A patrol robot's inner frame is lowered into its hull, which leaves a gap beside each wheel bearing. This part fills the gap so that the bearing's screws can clamp wall and frame together. Sizes are from the wheel axis.

- Gap: 2 mm nominal, 1.5 to 2.5 mm as built, between two flat upright faces.
- Hull wall: bore 64 mm. Frame plate: bore 66 mm. A 62 mm bearing spigot passes through both and is centred elsewhere; this part must not touch it.
- Four M6 screws on an 80 mm circle, at 45° to the vertical. The clamping flange outside is 94 mm across.
- Wheel load: 490 N, acting 43 mm outside the wall.
- It goes in from above, after the frame. The wall's top edge is 210 mm above the axis.
- Outdoor use; 800 a year.

The gap varies from robot to robot, so this is a flat piece that can be cut from whichever sheet fits; 2 mm is the nominal one. Laser-cut 5052 needs only deburring, since a burr would hold the faces apart and cut the hand on the tail. Aluminium suits a damp joint.

A 96 mm disc backs the whole 94 mm flange, so the screws clamp solid metal and don't bend the wall. Its 66 mm bore leaves 2 mm round the spigot. The four 8 mm holes are loose on M6, since the shim only fills and must not locate.

The disc alone would be hard to lower into a 2 mm slot. A tail 20 mm wide reaches 190 mm above the axis to hold it by. That ends 20 mm below the wall's edge, so the last bit of alignment is done with a pin through the screw holes.

The part in FreeCAD (millimetres):

```python
"""Frame shim, drawn lying flat: z is the wheel axis, and y points up in the robot."""

import math

import FreeCAD as App
import Part
from FreeCAD import Vector

SHIM, SHIM_TAIL, HULL_BORES = 2, (20, 190), (64, 8)  # the frame goes in with this gap at each side, filled by a shim of 1.5 to 2.5 at each wheel
FLANGE_D = 94
FLANGE_CIRCLE = 80
ADAPTER_PILOT = 66


def ring_of(count, diameter, z, start=0):
    angles = [math.radians(start + k * 360 / count) for k in range(count)]
    return [Vector(diameter / 2 * math.cos(a), diameter / 2 * math.sin(a), z) for a in angles]


def drill(shape, places, d, depth):
    return shape.cut([Part.makeCylinder(d / 2, depth, p - Vector(0, 0, depth)) for p in places])


tail = Part.makeBox(*SHIM_TAIL, SHIM, Vector(-SHIM_TAIL[0] / 2, 0, 0))  # to hold it by
tail = tail.makeFillet(4, [e for e in tail.Edges if e.BoundBox.ZLength > SHIM / 2])

shim = Part.makeCylinder(FLANGE_D / 2 + 1, SHIM).fuse(tail)
shim = shim.cut(Part.makeCylinder(ADAPTER_PILOT / 2, SHIM))
shim = drill(shim, ring_of(4, FLANGE_CIRCLE, SHIM, start=45), HULL_BORES[1], SHIM)

result = shim.removeSplitter()
Part.show(result)
```
